Modular breakers clip onto this piece, twelve to a row, inside a wall enclosure. Positions are from the middle of the row.

Requirements:
- Profile for the devices' feet: IEC 60715 TH35-7.5.
- Length for twelve modules of 18 mm, 216 in all, centred.
- Two M5 screws at ±100, with collar heads 11.5 across and 3.5 high, into seats 19 high that reach from 81 to 136 outward. Devices must slide over the heads.
- The device noses have 0.5 mm above and below in the cover's windows, so the row must sit level and at its height. Sideways there is more freedom.
- It goes in from the front through an opening 268 wide.
- Loads: 20 N of devices and wiring; 50 N toward the wall at mid-row when one is clipped on.
- It must conduct to earth through its screws.
- 40,000 a year, indoors.

The standard settles the section: 35 mm over the lips, a 27 mm trough, 7.5 deep, 1 mm thick. I choose the length, slots and material. At 265 mm the rail goes straight in through the 268 opening and covers both seats nearly to their ends.

The slots are 18 x 5.3 at 25 pitch, so one falls on each screw. Their length gives sideways freedom, while 5.3 on an M5 screw leaves only 0.15 mm up or down. There are eleven; cropping to length cuts the outer two open. The screw heads lie within the trough, below the devices.

With 50 N midway between the screws the rail bends 0.12 mm, and the stress is 50 x 200 / 4 x 4.6 / 331 = 35 MPa.

Galvanised DX51D coil is pierced, roll-formed and cropped. The zinc needs no paint, so the screws make contact with bare metal. An even section suits the rolls.

CAD program (CadQuery, mm):

```python
"""DIN rail."""

import cadquery as cq

RAIL_W, RAIL_TROUGH, RAIL_H, RAIL_T, RAIL_LENGTH = 35, 27, 7.5, 1, 265
SLOT_L, SLOT_W, SLOT_PITCH, RAIL_SLOTS = 18, 5.3, 25, 11


def hat(width, trough, height, t):
    """Outline of a top hat that lies on its crown, from its outside sizes."""
    half = [
        (trough / 2, 0),
        (trough / 2, height - t),
        (width / 2, height - t),
        (width / 2, height),
        (trough / 2 - t, height),
        (trough / 2 - t, t),
    ]
    return half + [(-x, z) for x, z in reversed(half)]


def bends(edge, inside):
    """Whether an edge along the rail is a bend's corner, on its inside or its outside."""
    c = edge.Center()
    depth = min(c.z, RAIL_H - c.z)
    return abs(c.y) < RAIL_W / 2 - RAIL_T and (depth > RAIL_T / 2) == inside


rail = (
    cq.Workplane("YZ")
    .polyline(hat(RAIL_W, RAIL_TROUGH, RAIL_H, RAIL_T))
    .close()
    .extrude(RAIL_LENGTH / 2, both=True)
)
rail = rail.edges("|X").filter(lambda e: bends(e, True)).fillet(RAIL_T)
rail = rail.edges("|X").filter(lambda e: bends(e, False)).fillet(2 * RAIL_T)

slots = (
    cq.Workplane("XY")
    .rarray(SLOT_PITCH, 1, RAIL_SLOTS, 1)
    .slot2D(SLOT_L, SLOT_W)
    .extrude(RAIL_T)
)

result = rail.cut(slots)
```
